A camera lift has its motor beside its lead screw. A pair of equal gears joins them, and this is the gear for both shafts.

- Shaft centres are 24 mm apart, and the ratio is 1:1.
- Both shafts are 4 mm in diameter. Each stands 10 mm out above the gears' underside, with a flat 1.5 mm from its axis along the last 6 mm.
- Motor torque is 0.08 N m, with peaks of 0.16, at 750 rpm. A stroke takes about six seconds, a few times a flight.
- The gears must come off with a hand tool.
- No grease can be relied on; -20 to +40 °C.
- 80 a year.

A 1:1 pair on 24 mm centres means a pitch diameter of 24 mm for both, so one part number does. Module 0.8 with 30 teeth gives that exactly.

At the peak the tooth force is 0.16 / 0.012 = 13 N. With a face 4 mm wide the root stress is about 13 / (4 × 0.8 × 0.36) = 11 MPa, so free-cutting brass is ample, and it runs dry for such short strokes. The blank is turned and its bore reamed to 4 mm, then the teeth are hobbed with 0.06 mm taken off for backlash.

A hub 12 mm in diameter and 6 mm long stands on one side and covers exactly the shaft's flat. An M3 set screw through the middle of the hub bears on that flat, so the gear cannot slip, and comes off with a hexagon key.

The part in build123d (millimetres):

```python
"""Lift gear."""

from math import atan2, cos, degrees, pi, radians
from build123d import *

GEAR_MODULE, GEAR_TEETH, GEAR_W, GEAR_BACKLASH, GEAR_BORE, GEAR_HUB = 0.8, 30, 4, 0.06, 4, (12, 6)
CUT = Mode.SUBTRACT
ADD = Mode.ADD
HERE = Location()
ALONG_X = Location(Plane.YZ)


def rod(d, z, mode=ADD, at=HERE, spots=((0, 0),)):
    """Round bosses or holes along z between two heights."""
    add([at * Solid.make_cylinder(d / 2, abs(z[1] - z[0]), Plane((x, y, min(z)))) for x, y in spots], mode=mode)


def outline(corners):
    """A flat face from (x, y) or (x, y, corner radius)."""
    face = Face(Wire.make_polygon([c[:2] for c in corners]))
    for x, y, r in (c for c in corners if len(c) > 2):
        face = face.fillet_2d(r, [face.vertices().sort_by_distance((x, y, 0))[0]])
    return face


def prism(face, z, mode=ADD, at=HERE):
    """A flat face, or its corners, extruded between two heights."""
    face = face if isinstance(face, Face) else outline(face)
    add(at * Solid.extrude(Pos(0, 0, min(z)) * face, (0, 0, abs(z[1] - z[0]))), mode=mode)


pitch = GEAR_MODULE * GEAR_TEETH / 2
base, root, top = pitch * cos(radians(20)), pitch - 1.25 * GEAR_MODULE, pitch + GEAR_MODULE
involute = lambda r: (max(r / base, 1) ** 2 - 1) ** 0.5 - atan2((max(r / base, 1) ** 2 - 1) ** 0.5, 1)
half = lambda r: (pi * GEAR_MODULE / 2 - GEAR_BACKLASH) / (2 * pitch) + involute(pitch) - involute(r)
spot = lambda k, s, r: Vector(r, 0).rotate(Axis.Z, 360 * k / GEAR_TEETH + s * degrees(half(r)))
edges = []
for k in range(GEAR_TEETH):
    edges += [Edge.make_three_point_arc(*(spot(k, -1, r) for r in (root, pitch, top))), Edge.make_line(spot(k, -1, top), spot(k, 1, top)),
              Edge.make_three_point_arc(*(spot(k, 1, r) for r in (top, pitch, root))), Edge.make_line(spot(k, 1, root), spot(k + 1, -1, root))]
with BuildPart() as gear:
    prism(Face(Wire(edges)), (0, GEAR_W))
    rod(GEAR_HUB[0], (GEAR_W, GEAR_W + GEAR_HUB[1]))
    rod(GEAR_BORE, (0, GEAR_W + GEAR_HUB[1]), CUT)
    rod(3, (0, GEAR_HUB[0]), CUT, Pos(0, 0, GEAR_W + GEAR_HUB[1] / 2) * ALONG_X)

result = gear.part
```
